The rear end of a valve solenoid needs a light cover that protects the tube end and carries a rubber boot over the hand override. The datum is the housing's rear face, 35 mm square. From it a 30 mm hub stands 2 mm proud, the 18.9 mm tube end reaches 15.3 mm, and the override pin's tip reaches 28.3 mm. Four M4 × 65 screws on a 28 mm square, heads 7 mm across, pass through this part and 51 mm of housing, and must enter the valve body by at least 6 mm, where the thread is 8.3 mm deep; each clamps with 3.1 kN. The boot's bead, 24.5 mm in bore and 1.5 mm thick, starts 24 mm from the datum, with a 26.5 mm pocket beyond it. Yearly number: 20,000.

At 20,000 a year a die casting pays for its tool, and aluminium A380 keeps the square-to-round shape light.

The screw seats lie 7.5 mm above the housing, which puts 6.5 mm of thread into the body. Each head presses 3.1 kN on 22.6 mm², about 140 MPa. That is close to the alloy's yield, so the tightening torque must be kept. Drafted reliefs, 7.6 mm across at the seats, clear the heads.

Above the seats the square runs into a cone that ends at 30 mm. Inside, one tapered core forms a bore from 31 to 21 mm: it fits over the hub, clears the tube and draws easily.

The boot snaps over a 27 mm collar into a 25 mm neck 1.5 mm wide, where its bead grips by 0.5 mm. A two-part die cannot form that undercut, so the groove is turned after casting. The wall there is about 1.4 mm.

CAD program (build123d, mm):

```python
"""Rear cap."""

from build123d import *

ABOVE = (Align.CENTER, Align.CENTER, Align.MIN)
SCREW_PITCH = 28
SCREW_HOLE = 4.5
HOUSING_W = 35
CAP_T, CAP_R, CAP_CONE_D, CAP_END_D, CAP_L, CAP_RELIEF_D = 7.5, 1, 40, 30, 24, 7.6
CAP_DRAFT = 1
CAP_MOUTH_D, CAP_HOLE = 31, 21
CAP_NECK_D, CAP_NECK_L, CAP_COLLAR_D, CAP_BOSS_L = 25, 1.5, 27, 3


def half_section(*points):
    with BuildSketch(Plane.XZ) as section:
        with BuildLine():
            Polyline(*points, close=True)
        make_face()
    return section.sketch


def sleeve(outer, inner, length):
    with BuildPart() as part:
        with BuildSketch():
            Circle(outer / 2)
            Circle(inner / 2, mode=Mode.SUBTRACT)
        extrude(amount=length)
    return part.part


with BuildPart() as cap:
    with BuildSketch():
        RectangleRounded(HOUSING_W, HOUSING_W, CAP_R)
    extrude(amount=CAP_L, taper=CAP_DRAFT)
    revolve(half_section((CAP_CONE_D / 2, CAP_T), (HOUSING_W, CAP_T), (HOUSING_W, CAP_L), (CAP_END_D / 2, CAP_L)),
            mode=Mode.SUBTRACT)
    with Locations((0, 0, CAP_L)):  # the boot snaps over this collar
        Cylinder(CAP_COLLAR_D / 2, CAP_BOSS_L, align=ABOVE)
        add(sleeve(CAP_END_D, CAP_NECK_D, CAP_NECK_L), mode=Mode.SUBTRACT)
    Cone(CAP_MOUTH_D / 2, CAP_HOLE / 2, CAP_L + CAP_BOSS_L, align=ABOVE, mode=Mode.SUBTRACT)
    with Locations((0, 0, CAP_T)), GridLocations(SCREW_PITCH, SCREW_PITCH, 2, 2):
        Cone(CAP_RELIEF_D / 2, CAP_RELIEF_D / 2 + 0.5, CAP_L - CAP_T, align=ABOVE, mode=Mode.SUBTRACT)
        Hole(SCREW_HOLE / 2)

result = cap.part
```
